One half of a vacuum gauge's case, split through the port; 3,000 a year, plus as many opposite halves. Datum: case centre on the split. x runs lengthwise, y away from the port, depth into this half.

- End plates: 64 × 41 mm, corners 3.2, 106.2 apart. Their 2.9 mm tapping screws sit at y ±28.8, depth 17.3.
- The opposite half must register sideways.
- Port: 12.7 mm, leaving at x 0 toward −y; pushes 270 N across the split.
- Tube supports at x ±24, y −11: feet 6 wide, 4.5 long, at depth 17.1, with a 2 mm key to 18.1; 200 N each.
- Board: 1.6 × 105.4 mm, centred on y 11, edge at depth 18; it must float slightly.
- Trimmers at x 30, 18, −6 and lamps at x 6, −16, all y 20.6, are used from outside.
- Earthing springs at x ±14, y 2 reach depth 18.9 free and need pressing in about 0.5 mm.
- A 105 × 53 × 0.25 mm label lies below the surface.
- Blue outside.

Most of the shape can run the full length, so I extrude it in 6063-T6 and mill the rest. With a tongue on one side wall and a groove on the other, the same section turned over makes the opposite half, and one die serves both.

The face is 2.2 mm thick, 1.8 under the label, and its unpainted inside presses the earthing springs in 0.6 mm. Ribs form a 2.2 mm slot, so the 1.6 mm board can float. A second slot at y −11 takes the supports' keys, and its ribs are milled down to seats at depth 17.1. Slit ports with 2.3 mm cores let the screws form their threads.

The side walls are 3 mm, or 2.4 at the grooves. Below the half opening, 14 mm of wall remains. As a beam between the plates it sees 270 × 106 / 4 = 7,200 N·mm, about 90 MPa without counting the face. Five 4.6 mm holes serve trimmers and lamps.

The model, in build123d:

```python
"""Front shell. The origin is the case's centre on the split; depth runs toward -z."""

from math import hypot, isclose
from build123d import *

CASE_L, CASE_H, CASE_D, CORNER_R = 110, 64, 41, 3.2
PLATE_T = 1.9
SHELL_L = CASE_L - 2 * PLATE_T
RECESS_W, RECESS_DEEP = 54, 0.4
GROOVES, GROOVE_PITCH, GROOVE_W, GROOVE_DEEP = 6, 5.6, 2, 0.6
DIE_R = 0.4
FACE_WALL, SIDE_WALL = 2.2, 3
TONGUE_R, TONGUE_PLAY = 0.55, 0.15
RIB_W, RIB_H, SLOT_W, SLOT_Y = 1.4, 2, 2.2, 11
FLOOR = CASE_D / 2 - FACE_WALL  # from the seam to the inside of either face
OPENING_D = 12.9
SCREW_INSET = 3.2
SCREW_CORE = 2.3
BOSS_D = 5.6
BOSS_SLIT = 1.2
SCREW_GRID = (CASE_H - 2 * SCREW_INSET, CASE_D - 2 * SCREW_INSET, 2, 2)
CRADLE_X = 24
CRADLE_SEAT_W, CRADLE_SEAT_H = 4.8, 1.2  # milled across the spare board slot, true to the seam
BOARD_T = 1.6
MAIN_Y = SLOT_Y - BOARD_T / 2
TRIMMERS = {"vacuum": 30, "atmosphere": 18, "setpoint": -6}  # x of each screw
LAMPS = {"red": 6, "green": -16}
PANEL_UP = 8.8
PANEL_HOLE = 4.6
PANEL_HOLES = [(x, MAIN_Y + BOARD_T + PANEL_UP) for x in (*TRIMMERS.values(), *LAMPS.values())]
UP = (Align.CENTER, Align.CENTER, Align.MIN)


def shell_section():
    """One die gives both shells: a tongue on one wall, a groove on the other, a board slot for either way up."""
    with BuildSketch() as section:
        RectangleRounded(CASE_H, CASE_D, CORNER_R)
        Rectangle(CASE_H - 2 * SIDE_WALL, 2 * FLOOR, mode=Mode.SUBTRACT)
        with Locations((0, -CASE_D / 2)):
            Rectangle(RECESS_W, 2 * RECESS_DEEP, mode=Mode.SUBTRACT)
        with GridLocations(CASE_H, GROOVE_PITCH, 2, GROOVES):
            RectangleRounded(2 * GROOVE_DEEP, GROOVE_W, DIE_R, mode=Mode.SUBTRACT)
        for side in (-1, 1):
            with Locations((side * SCREW_GRID[0] / 2, -SCREW_GRID[1] / 2)):
                Circle(BOSS_D / 2)
                Circle(SCREW_CORE / 2, mode=Mode.SUBTRACT)
                Rectangle(BOSS_SLIT, BOSS_D, rotation=side * 45, align=(Align.CENTER, Align.MIN), mode=Mode.SUBTRACT)
            with Locations((side * SLOT_Y, RIB_H - FLOOR)), GridLocations(SLOT_W + RIB_W, 0, 2, 1):
                RectangleRounded(RIB_W, RIB_H + 2 * DIE_R, DIE_R, align=(Align.CENTER, Align.MAX))
        split(bisect_by=Plane.XZ)
        fillet([v for v in section.vertices().group_by(Axis.Y)[-1] if abs(v.X) > CASE_H / 2 - DIE_R], DIE_R)
        fillet([v for v in section.vertices() if isclose(v.Y, -FLOOR)
                or isclose(hypot(abs(v.X) - SCREW_GRID[0] / 2, v.Y + SCREW_GRID[1] / 2), BOSS_D / 2)], DIE_R)
        with Locations(((CASE_H - SIDE_WALL) / 2, 0)):
            Circle(TONGUE_R)
        with Locations((-(CASE_H - SIDE_WALL) / 2, 0)):
            Circle(TONGUE_R + TONGUE_PLAY, mode=Mode.SUBTRACT)
    return section.sketch


port_side = -1
holes = PANEL_HOLES

with BuildPart() as shell:
    with BuildSketch(Plane.YZ):
        add(shell_section())
    extrude(amount=SHELL_L / 2, both=True)
    with BuildSketch(Plane.ZX):
        Circle(OPENING_D / 2)
    extrude(amount=port_side * CASE_H / 2, mode=Mode.SUBTRACT)
    with Locations((0, port_side * SLOT_Y, CRADLE_SEAT_H - FLOOR)), GridLocations(2 * CRADLE_X, 0, 2, 1):
        Box(CRADLE_SEAT_W, SLOT_W + 3 * RIB_W, RIB_H, align=UP, mode=Mode.SUBTRACT)
    if holes:
        with Locations(*holes):
            Hole(PANEL_HOLE / 2)

result = shell.part
```
